Two nested coil springs cushion the front wheel of a crawler track. At their front end they push on a yoke plate, which slides back along a central rod when the wheel is struck. We need the piece that centres springs, plate and rod on one another.

- Yoke plate: 20 mm thick, bored 28 mm. A nut and a 37 mm washer on the rod hold its front face, and the washer must bear on the plate.
- Rod: 20 mm through the plate, with an M20 thread at its front end. Its 27 mm shoulder stands 38 mm behind the plate's rear face at rest, and must stop the plate after 20 mm of travel.
- Outer spring: 60 mm inside, seated on the plate.
- Inner spring: 56 mm outside, 34 mm inside, seated 8 mm behind the plate. It pushes up to 8.4 kN.
- Mud and grease are present. 400 a year.

One turned bush does all the centring. A 59 mm step, 8 mm long, fits inside the outer spring, and its rear face is the inner spring's seat. A 33 mm spigot, 10 mm longer, fits inside the inner spring.

Those lengths make 18 mm behind the plate. The rod's shoulder stands at 38, so they meet after 20 mm and end the travel.

The 28.04 mm tail is pressed into the plate, with a relief at the shoulder so it seats flat. It stops 1 mm short of the plate's front, which leaves the washer on the plate. The 20.3 mm bore passes over the thread and slides on the rod.

The inner spring's 8.4 kN goes into the plate over about 2,100 mm², only 4 MPa. C45 bar is chosen for the sliding bore and the stop face, and blackened.

The model, in OpenSCAD:

```openscad
// Guide bush. Centres the springs on the yoke and slides on the rod.

$fn = 96;

YOKE_T = 20;
YOKE_BORE = 28;
SPIGOT = [59, 8];
INNER_SPIGOT = [33, 10];
ROD_THREAD = 20;
PRESS = 0.02;

GUIDE_BORE_R = ROD_THREAD / 2 + 0.15;  // it passes over the rod's thread
SPIGOTS_L = SPIGOT[1] + INNER_SPIGOT[1];
SPIGOT_R = SPIGOT[0] / 2;
INNER_SPIGOT_R = INNER_SPIGOT[0] / 2;
PRESS_R = YOKE_BORE / 2 + PRESS;
GROOVE_R = YOKE_BORE / 2 - 0.4;
GROOVE_W = 2;
TOP = YOKE_T - 1;
CHAMFER = 1;
BORE_CHAMFER = 0.5;

// The half section of the bush, from the bottom of the bore outwards and up.
module section() {
    polygon([
        [GUIDE_BORE_R, -SPIGOTS_L + BORE_CHAMFER],
        [GUIDE_BORE_R + BORE_CHAMFER, -SPIGOTS_L],
        // inner spigot
        [INNER_SPIGOT_R - CHAMFER, -SPIGOTS_L],
        [INNER_SPIGOT_R, -SPIGOTS_L + CHAMFER],
        [INNER_SPIGOT_R, -SPIGOT[1]],
        // spigot
        [SPIGOT_R - CHAMFER, -SPIGOT[1]],
        [SPIGOT_R, -SPIGOT[1] + CHAMFER],
        [SPIGOT_R, 0],
        // groove
        [GROOVE_R, 0],
        [GROOVE_R, GROOVE_W],
        [PRESS_R, GROOVE_W],
        // press fit in the yoke
        [PRESS_R, TOP - CHAMFER],
        [PRESS_R - CHAMFER, TOP],
        [GUIDE_BORE_R + BORE_CHAMFER, TOP],
        [GUIDE_BORE_R, TOP - BORE_CHAMFER]
    ]);
}

module bush() {
    rotate_extrude() section();
}

bush();
```
